A stepper motor's stator is a 67 mm stack of these sheets, which is also the motor's outer wall. Datum: shaft axis, x toward one side; mm.
- Rotor: 36.0 across, 50 teeth with tips 0.8 wide; radial gap 0.1.
- Eight coils, one at each 45° from x, each 17 turns of 0.75 wire laid by a needle from the bore.
- Outside: 60 square, with nothing standing out of it once the sheets are joined; 8.5 screw heads must pass along the corners on a 47.14 square.
- M3 tie screws at (26.5, 16) and every 90°.
- Slot insulators carry one key rib, 1.4 across, 27.05 from the axis at −22.5°. They must fit only in quarter turns.
- The field changes at up to 833 Hz.
- Quantity: 134 a motor, 4.02 million a year.

At 833 Hz solid iron would lose too much to eddy currents, and four million sheets a year call for a progressive die. I use coated M400-50A, 0.5 thick.

Poles are 7.5 wide. Half their flux turns each way, which wants 3.75 of yoke; behind the flat sides there is 3.9. Beside the four corner poles the hollows for the screw heads pinch it to 3.55, 5% short, so the flux there is 6% denser than in the pole. The neck is short, and I accept it. The slot mouths are 2.2 wide for the needle.

Each pole has six teeth about 0.8 wide, set 7.0° apart against the rotor's 7.2°. Over six teeth this keeps 96% of the basic torque wave and cuts its fourth harmonic to 42%, which softens the detent.

Eight weld seams join the stack, two a side. Each lies in a groove 0.45 deep and its bead stays 0.1 below the side. Corners are hollowed to 4.6 radius round the screw heads. Every second slot has a 1.6 notch for the key rib, so a wrong eighth turn won't go in.

The model, in build123d:

```python
"""Stator sheet."""

import math
from build123d import *

FRAME = 60
BAND = 39  # the flat of each side, between the corner reliefs
BAND_R = 2.5
RELIEF_R = 3
SHEET_T = 0.5
MOUNT_PITCH = 47.14
HEAD_ROOM_R = 4.6  # the corners are hollowed round each screw's axis, for the 8.5 head of an ISO 4762 M5
SCREW_OUT, SCREW_ASIDE = 26.5, 16
SIDES = (0, 90, 180, 270)
M3_CLEAR = 3.4
WELD_PITCH, WELD_W, WELD_GROOVE, BEAD_W, BEAD_SUNK = 24, 2.4, 0.45, 1.2, 0.1
POLES = 8
POLE_PITCH = 360 / POLES
ROTOR_D, AIR_GAP = 36, 0.1
BORE_D = ROTOR_D + 2 * AIR_GAP
POLE_W, YOKE, SLOT_BOTTOM = 7.5, 26.1, 27.05  # pole width, and radii of the yoke behind a pole and behind a slot
SHOE_BACK, SHOE_TIP, SHOE_W, SLOT_MOUTH = 20.4, 18.9, 12.8, 2.2  # 1.9 of iron feeds the two outer teeth, 1.2 the last
POLE_TEETH, POLE_TOOTH_PITCH, POLE_TOOTH_H = 6, 7, 0.8
TOOTH_W, TOOTH_FLANK = 0.8, 12  # tips are 0.35 of a pitch wide
INDEX_ANGLE = -POLE_PITCH / 2
INDEX_D = 1.4
INDEX_PLAY = 0.1


def tan(degrees):
    return math.tan(math.radians(degrees))


def turned(point, degrees):
    return tuple(Vector(*point).rotate(Axis.Z, degrees))[:2]


TIE_SCREWS = [turned((SCREW_OUT, SCREW_ASIDE), side) for side in SIDES]
POLE_ANGLES = [k * POLE_PITCH for k in range(POLES)]
SLOT_ANGLES = [angle + POLE_PITCH / 2 for angle in POLE_ANGLES]


def body_outline(inset=0, hollowed=True):
    """The square with its four corner reliefs, which are hollowed round the screw heads or plain."""
    with BuildSketch() as outline:
        Rectangle(FRAME - 2 * inset, BAND - 2 * inset)
        Rectangle(BAND - 2 * inset, FRAME - 2 * inset)
        if hollowed:
            Rectangle(MOUNT_PITCH, MOUNT_PITCH)
            with GridLocations(MOUNT_PITCH, MOUNT_PITCH, 2, 2):
                Circle(HEAD_ROOM_R + inset, mode=Mode.SUBTRACT)
        fillet([v for v in outline.vertices() if max(abs(v.X), abs(v.Y)) < FRAME / 2 - BAND_R], RELIEF_R + inset)
        corners = [v for v in outline.vertices() if max(abs(v.X), abs(v.Y)) > FRAME / 2 - inset - 0.1]
        fillet(corners, max(BAND_R - inset, 1.5))
    return outline.sketch


def slot_outline(inset=0):
    """A winding slot along x, without its mouth."""
    half_pitch = POLE_PITCH / 2
    shoe_slope = (SHOE_BACK - SHOE_TIP) / ((SHOE_W - POLE_W) / 2)
    apex = (SHOE_BACK + shoe_slope * POLE_W / 2) / (1 + shoe_slope * tan(half_pitch))
    root, heel = turned((YOKE, POLE_W / 2), -half_pitch), turned((SHOE_BACK, POLE_W / 2), -half_pitch)
    corner = (SLOT_BOTTOM, root[1] + (SLOT_BOTTOM - root[0]) / tan(half_pitch))
    side = [heel, root, corner]
    with BuildSketch() as outline:
        Polygon((apex / math.cos(math.radians(half_pitch)), 0), *side, *[(x, -y) for x, y in reversed(side)], align=None)
        if inset:
            offset(amount=-inset, kind=Kind.INTERSECTION)
    return outline.sketch


def tooth_gap(radius, pitch, depth):
    """Corners of the gap between two tapered teeth, along x. A negative depth goes toward the axis."""
    mouth = (radius * math.radians(pitch) - TOOTH_W) / 2
    lead = -math.copysign(0.3, depth)
    flank = [(radius + lead, mouth + abs(lead) * tan(TOOTH_FLANK)), (radius + depth, mouth - abs(depth) * tan(TOOTH_FLANK))]
    corners = [(x, -y) for x, y in flank] + flank[::-1]
    return corners if depth > 0 else corners[::-1]


POLE_GAPS = [pole + (k - (POLE_TEETH - 2) / 2) * POLE_TOOTH_PITCH for pole in POLE_ANGLES for k in range(POLE_TEETH - 1)]


def stator_outline():
    """The sheet's rim. Each of the eight weld seams is a bead in a shallow groove."""
    rim = FRAME / 2
    with BuildSketch() as seam:
        with BuildLine():
            groove = ThreePointArc((rim, WELD_W / 2), (rim - WELD_GROOVE * 0.7, WELD_W * 0.39), (rim - WELD_GROOVE, BEAD_W / 2))
            mirror(groove, Plane.XZ)
            ThreePointArc((rim - WELD_GROOVE, BEAD_W / 2), (rim - BEAD_SUNK, 0), (rim - WELD_GROOVE, -BEAD_W / 2))
            Polyline((rim, WELD_W / 2), (rim + 1, 0), (rim, -WELD_W / 2))
        make_face()
    with BuildSketch() as outline:
        add(body_outline())
        with PolarLocations(0, len(SIDES)), GridLocations(0, WELD_PITCH, 1, 2):
            add(seam.sketch, mode=Mode.SUBTRACT)
    return outline.sketch


def slot_punch(angle):
    """The winding slot at that angle with its mouth; every second one has the notch for the insulator's rib."""
    with BuildSketch() as slot:
        add(slot_outline())
        with Locations((BORE_D / 2 + 1, 0)):
            Rectangle(4, SLOT_MOUTH)
        if (angle - INDEX_ANGLE) % 90 == 0:
            with Locations((SLOT_BOTTOM, 0)):
                Circle(INDEX_D / 2 + INDEX_PLAY)
    return Rot(Z=angle) * slot.sketch


slots = [slot_punch(angle) for angle in SLOT_ANGLES]
with BuildPart() as sheet:
    with BuildSketch():
        add(stator_outline())
        Circle(BORE_D / 2, mode=Mode.SUBTRACT)
        with Locations(*TIE_SCREWS):
            Circle(M3_CLEAR / 2, mode=Mode.SUBTRACT)
        add(slots, mode=Mode.SUBTRACT)
        with Locations(*[Rot(Z=angle) for angle in POLE_GAPS]):
            Polygon(*tooth_gap(BORE_D / 2, POLE_TOOTH_PITCH, POLE_TOOTH_H), align=None, mode=Mode.SUBTRACT)
    extrude(amount=SHEET_T)

result = sheet.part
```
